A ram made of square tube, 200 mm outside with 8 mm walls, has a stop bar bolted to one side. When the ram comes down too far, the bar lands on its buffer with up to 17.7 kN. The buffer lies 114 mm beyond the nearer of the bar's two M16 screws, which are 110 mm apart across the tube and centred on it. That gives 36 kN across the nearer screw and 18 kN, the other way, across the further one. The screws end 17 mm inside the wall. Provide their threads, from inside the tube, where the wall is flat over 168 mm. It can't be reached once the ram is closed. Quantity: 40 a year.

The tube's wall alone would give an M16 screw 8 mm of thread, half a diameter, so the threads go into a separate bar behind it. I saw it from 50 x 20 mm S355 flat, 160 mm long, and weld it inside the tube before the top is closed. Nobody then has to hold a nut in there.

The bar fits the 168 mm flat without touching the corner radii. Its two M16 threads are 110 mm apart and go right through; with 20 mm of thickness all 17 mm of screw finds thread. There are 25 mm from each thread's centre to the bar's end.

Friction under the heads will not hold 36 kN, so I count on the screw bearing sideways: 36,000 / (16 x 17) = 132 MPa, well below the yield of S355. The screw itself is worse off, with 36,000 / 157 = 229 MPa in shear, so it must be a high-strength one.

The part in CadQuery (millimetres):

```python
"""Stop backing. Its face at z = 20 lies against the inside of the tube's wall; x runs across the tube and y up it."""

import cadquery as cq

DROP_STOP_PITCH = 110
STOP_BACKING = (160, 50, 20)  # inside the ram
DROP_STOP_SCREW = 16

backing = (
    cq.Workplane("XY")
    .box(*STOP_BACKING, centered=(True, True, False))
    # Threads for these screws, right through the wall.
    .faces(">Z")
    .workplane()
    .pushPoints([(-DROP_STOP_PITCH / 2, 0), (DROP_STOP_PITCH / 2, 0)])
    .hole(DROP_STOP_SCREW)
)

result = backing
```
